- Rocking shaft that carries lift force to both forks of a 1500 kg pallet truck; it turns 44° per lift.
- Datum: mid-length, on the axis.
- Split plain bearings, 38 mm bore and 20 mm long, at ±207.5 mm.
- Outer bearings: 25 mm bore, in fixed lugs whose bush faces start at ±282.25 mm. A 2 mm washer goes in front of each. The lugs are already welded in place when the shaft arrives from the side.
- Welded to it: a 15 mm thick arm at ±155.25 mm, and 12 mm levers at ±233 and ±267 mm.
- Load: each pair of levers takes up to 27 kN from a push rod, and puts up to 865 N m into the shaft between levers and arm.
- Indoor, dry. 200 a year.

The shaft cannot have solid end journals, because it would not pass between the fixed lugs. It is therefore a plain 560 mm length of 38 mm bar with a 25 mm hole, 48 mm deep, in each end. Separate pins go in from outside after the shaft is in place. A 6 mm cross hole, 30 mm from each end, locks them and falls between the two levers.

Torsion is 16 × 865,000/(π × 37.9³) = 81 MPa. Bending from the rods comes on top, so heat-treated 42CrMo4 is used. It must be preheated before the arms and levers are welded on.

Welding bends the shaft slightly, and grinding takes only 0.05 mm off the radius. The shaft is therefore straightened first, until the journals run out by less than 0.1 mm; a larger bend would leave them partly unground. The end holes are reamed afterwards, and the two journals, 25 mm wide, are then ground true to them. They finish at 37.9 mm, which gives 0.1 mm of clearance in the shells.

The part in build123d (millimetres):

```python
"""Lift shaft."""

from collections import namedtuple
from build123d import *

CRANK_D = 38
CRANK_HALF = 280
SADDLE_X = 207.5
SADDLE_T = 25
X = Vector(1, 0, 0)
Z = Vector(0, 0, 1)
PITCH = {3: 0.5, 4: 0.7, 5: 0.8, 6: 1, 8: 1.25, 10: 1.5, 12: 1.75, 16: 2}
Bore = namedtuple("Bore", "at along d depth kind blind sink pitch", defaults=("drill", False, 0, 0))  # kind: drill, tap or ream


def barrel(at, along, d, length, mode=Mode.ADD):
    add(Solid.make_cylinder(d / 2, length, Plane(at, z_dir=along)), mode=mode)


def core(hole):
    """Diameter and depth of the drill that makes a hole."""
    if hole.kind == "tap":
        pitch = hole.pitch or PITCH[hole.d]
        return round((hole.d - pitch) * 10 + 0.01) / 10, hole.depth + 3 * pitch * hole.blind
    return (hole.d - 0.2, hole.depth + 0.5 * hole.blind) if hole.kind == "ream" else (hole.d, hole.depth)


def bore(holes, above=0):
    """Cuts machined holes: blind ones end in the drill's point. On a hollow face the cut begins above the mouth."""
    tools = []
    for hole in holes:
        r, (d, deep) = hole.d / 2, core(hole)
        mouth = [(hole.sink / 2, 0), (r, hole.sink / 2 - r)] if hole.sink else [(r, -above)]
        floor = [(d / 2, hole.depth)] * (d < hole.d) + [(d / 2, deep)] * (deep > hole.depth) + [(0, deep + 0.3 * d)] if hole.blind else [(0, hole.depth)]
        section = Face(Wire.make_polygon([(a, 0, b) for a, b in [(0, -above), *mouth, (r, hole.depth), *floor]]))
        tools.append(Plane(hole.at, z_dir=hole.along) * Solid.revolve(section, 360, Axis.Z))
    add(tools, mode=Mode.SUBTRACT)


STUB_IN = 45
STUB_PIN_X = CRANK_HALF - 30
CRANK_SEATS = [Bore((s * CRANK_HALF, 0, 0), X * -s, 25, STUB_IN + 3, "ream", True) for s in (1, -1)]
CRANK_CROSS = [Bore((s * STUB_PIN_X, 0, -CRANK_D / 2), Z, 6, CRANK_D) for s in (1, -1)]
CRANK_JOURNALS = [(CRANK_D - 0.1, s * SADDLE_X - SADDLE_T / 2, s * SADDLE_X + SADDLE_T / 2) for s in (1, -1)]  # ground

with BuildPart() as shaft:
    barrel((-CRANK_HALF, 0, 0), X, CRANK_D, 2 * CRANK_HALF)
    for d, start, end in CRANK_JOURNALS:
        barrel((start, 0, 0), X, CRANK_D + 1, end - start, Mode.SUBTRACT)
        barrel((start, 0, 0), X, d, end - start)
    bore(CRANK_SEATS + CRANK_CROSS)

result = shaft.part
```
